We need 80 fixed wheel axles a year for a hand-pushed rail trolley. The axle stands between two flat steel lugs whose inner faces are 110 mm apart, and an M8 screw comes through each lug on the axle's centre. Two sealed bearings, 20 mm bore and 12 mm wide, run on it, placed evenly about its middle. Their outer rings are held in the wheel by stops 51 mm apart, so the inner rings need locating from the inside. The wheel brings 420 N over rail joints. The axle does not turn, it gets wet, and one bearing at a time must slide on by hand.

Two 12 mm bearings between stops 51 mm apart leave 27 mm between them, so a 25 mm collar of exactly that length locates both inner rings. The seats are 19.99 mm, a slip fit, which is enough because the inner rings stand still under their load. Beyond each seat the diameter drops to 19.5 mm, so a bearing slides freely until it reaches its seat.

The bearing bore sets the size, not strength: even with all 420 N on one bearing, 35.5 mm from a lug, the bending is 10 N m, or 13 MPa. It is turned from 303 bar, which cuts well and does not rust.

The length is 109.9 mm, leaving 0.1 mm to slip it between the lugs. Each end has an M8 thread 16 mm deep.

CAD program (CadQuery, mm):

```python
"""Axle."""

import cadquery as cq

PITCH = {2.5: 0.45, 3: 0.5, 4: 0.7, 5: 0.8, 6: 1, 8: 1.25, 10: 1.5}
POINT = 0.3  # height of a drill's point over its diameter
AXLE_D, AXLE_COLLAR = 20, (25, 27)
BEARING_6004 = (20, 27, 42, 12)  # bore, inner ring, outside, width
FORK = (20, 35, 2)
FORK_Y = (460, 590)
FORK_IN = (FORK_Y[0] + FORK[0] / 2, FORK_Y[1] - FORK[0] / 2)
AXLE_L = FORK_IN[1] - FORK_IN[0] - 0.1


def tapped(m, depth, top):
    """Blind thread down from top, drilled three pitches deeper."""
    d = round(m - PITCH[m] + 0.01, 1)
    bottom = top - depth - 3 * PITCH[m]
    return turned(
        (0, top),
        (m / 2, top),
        (m / 2, top - depth),
        (d / 2, top - depth),
        (d / 2, bottom),
        (0, bottom - POINT * d),
    )


def turned(*points):
    """Half section, as radius and height, turned about the z axis."""
    return cq.Workplane("XZ").polyline(points).close().revolve(360, (0, 0), (0, 1))


seat, end, collar, half = AXLE_D / 2 - 0.005, AXLE_D / 2 - 0.25, AXLE_COLLAR[0] / 2, AXLE_L / 2  # seats to g6: the inner rings stand still under their load
shoulder = AXLE_COLLAR[1] / 2
lead = shoulder + BEARING_6004[3] + 1
upper = [(collar, shoulder), (seat, shoulder), (seat, lead), (end, lead + 1), (end, half - 0.8), (end - 0.8, half), (0, half)]

thread = tapped(8, 16, half)
axle = (
    turned(*[(r, -z) for r, z in upper[::-1]], *upper)
    .cut(thread)
    .cut(thread.mirror("XY"))
)

result = axle
```
